The rotating top of a drone's motor joins magnet ring, shaft and propeller. It works in spray and needs to help cool the winding below it.

Heights are from the motor's mounting face, on the rotor axis:

- The steel magnet ring has an 87 mm bore, is 90 mm outside, and ends at 37.5. Its magnets line the bore up to 29.
- The shaft is 15.04 mm, with a head 18 mm across and 1.9 mm thick that must not stand above the top face. The upper bearing's inner ring, 19.2 mm outside, ends at 29.
- The propeller sits at 42. Four M4 screws in a row, at 13 and 23 mm on each side of the axis, reach 8 mm below that face.
- The winding, 77 mm across, reaches up to 32.5.
- Peak load: 124 N upwards and 5 N·m. Speed 3600 rpm, 0 to 40 °C.
- No water may fall in from above.

1,200 a year.

Ring seat and shaft bore must be concentric or the rotor shakes, so both are turned in one chucking, in 6061-T6.

The magnet ring is pressed on a rim of 87.08 mm. Aluminium grows more than steel, so heat tightens the fit; going from 20 to 0 °C costs 0.02 mm. That is little of the nominal 0.08, but over half of the 0.036 that the loosest pair in H7/s6 has, so retaining compound goes into the joint. The fit still needs a torque test. The rim is unbroken over the 7 mm that grip.

The top is a closed 1.5 mm lid, which keeps rain out. Under it six spokes, 8 mm wide, carry the load and fan the air. The air leaves through a 3.5 mm high slot between each two spokes, sawn through the edge just above the gripping part of the rim. The ring covers the lowest 0.5 mm of it, which leaves 3 mm open. The propeller's four threads lie in two opposite spokes, with 8 mm of depth.

The boss is 18.5 mm across, so it presses on the bearing's inner ring alone. A recess in the top takes the shaft's head.

The model, in build123d:

```python
"""Motor bell. With ring and shaft in, the rotor is balanced to G6.3 with putty between the spokes; the putty is left out"""

import math
from build123d import *

LEAD_IN = 0.5
PROP_SCREWS = (-23, -13, 13, 23)
MOTOR_D, MOTOR_H = 90, 42
BASE_PILOT_H = 2
STATOR_Z = 9
STATOR_H = 20
RING_BORE = 87
RING_TOP = 37.5
BEARING_BORE = 15
BEARING_W = 7
BEARING_Z = (-BASE_PILOT_H, STATOR_Z + STATOR_H - BEARING_W)
BELL_LIP, BELL_DISC, BELL_BOSS_D = 1.5, 8, 18.5
RIM_Z, RIM_BORE, RING_PRESS = 29.5, 83, 0.08  # the ring is pressed onto the bell's unbroken rim, H7/s6 with retaining compound; heat tightens the fit
VANES, VANE_W, VANE_R, VANE_CORNER_R = 6, 8, 8.5, 5.5  # the spokes fan the air out under a closed top
OUTLET_D, OUTLET_W, OUTLET_R = 50, 3.5, 57  # it leaves by a sawn slot between each two spokes, over the ring's edge: the saw, and how far out its centre stays
SHAFT_HEAD_D = 18
SHAFT_HEAD_T = 2
BELL_Z = BEARING_Z[1] + BEARING_W
BELL_OUTSIDE = [(BELL_Z, BELL_BOSS_D), (RIM_Z, BELL_BOSS_D), (RIM_Z, RING_BORE + RING_PRESS - 1), (RIM_Z + LEAD_IN, RING_BORE + RING_PRESS),
                (RING_TOP, RING_BORE + RING_PRESS), (RING_TOP, MOTOR_D), (MOTOR_H - LEAD_IN, MOTOR_D), (MOTOR_H, MOTOR_D - 1)]
BELL_INSIDE = [(BELL_Z, BEARING_BORE), (MOTOR_H - SHAFT_HEAD_T - 0.6, BEARING_BORE), (MOTOR_H - SHAFT_HEAD_T, BEARING_BORE + 1.2),
               (MOTOR_H - SHAFT_HEAD_T, SHAFT_HEAD_D + 0.2), (MOTOR_H, SHAFT_HEAD_D + 0.2)]


def polar(radius, angle):
    return radius * math.cos(math.radians(angle)), radius * math.sin(math.radians(angle))


DOWN = (Align.CENTER, Align.CENTER, Align.MAX)


def half_section(outside, inside=None, axis="Z"):
    """Half the section of a turned piece, from its outlines."""
    points = list(outside) + (list(reversed(inside)) if inside else [(outside[-1][0], 0), (outside[0][0], 0)])
    return Face(Wire.make_polygon([(d / 2, 0, at) if axis == "Z" else (at, d / 2, 0) for at, d in points]))


def turn(outside, inside=None, axis="Z", mode=Mode.ADD):
    revolve(half_section(outside, inside, axis), Axis.Z if axis == "Z" else Axis.X, mode=mode)


def hole(d, depth):
    Cylinder(d / 2, depth, align=DOWN, mode=Mode.SUBTRACT)


def vane_pocket():
    """The room between two spokes and the rim."""
    apex, half = VANE_W / 2 / math.sin(math.pi / VANES), 180 / VANES
    with BuildSketch() as pocket:
        with Locations(Location(polar(apex, half))):
            Polygon((0, 0), polar(MOTOR_D * 0.6, 0), polar(MOTOR_D * 0.6, 2 * half), align=None)
        Circle(RIM_BORE / 2, mode=Mode.INTERSECT)
        fillet(pocket.vertices().sort_by_distance((0, 0, 0))[1:], VANE_CORNER_R)
        fillet(pocket.vertices().sort_by_distance((0, 0, 0))[0], VANE_R)
    return pocket.face()


with BuildPart() as bell:
    turn(BELL_OUTSIDE, BELL_INSIDE)
    with BuildSketch(Plane.XY.offset(RIM_Z)):
        Circle(RIM_BORE / 2)
        Circle(BELL_BOSS_D / 2, mode=Mode.SUBTRACT)
    extrude(amount=MOTOR_H - BELL_DISC - RIM_Z, mode=Mode.SUBTRACT)
    with BuildSketch(Plane.XY.offset(MOTOR_H - BELL_DISC)):
        with PolarLocations(0, VANES):
            add(vane_pocket())
    extrude(amount=BELL_DISC - BELL_LIP, mode=Mode.SUBTRACT)
    with BuildSketch(Plane.XY.offset(MOTOR_H - BELL_LIP)):
        with PolarLocations(OUTLET_R, VANES, 180 / VANES):
            Circle(OUTLET_D / 2)
    extrude(amount=-OUTLET_W, mode=Mode.SUBTRACT)
    with Locations(*[(x, 0, MOTOR_H) for x in PROP_SCREWS]):
        hole(4, BELL_DISC)

result = bell.part
```
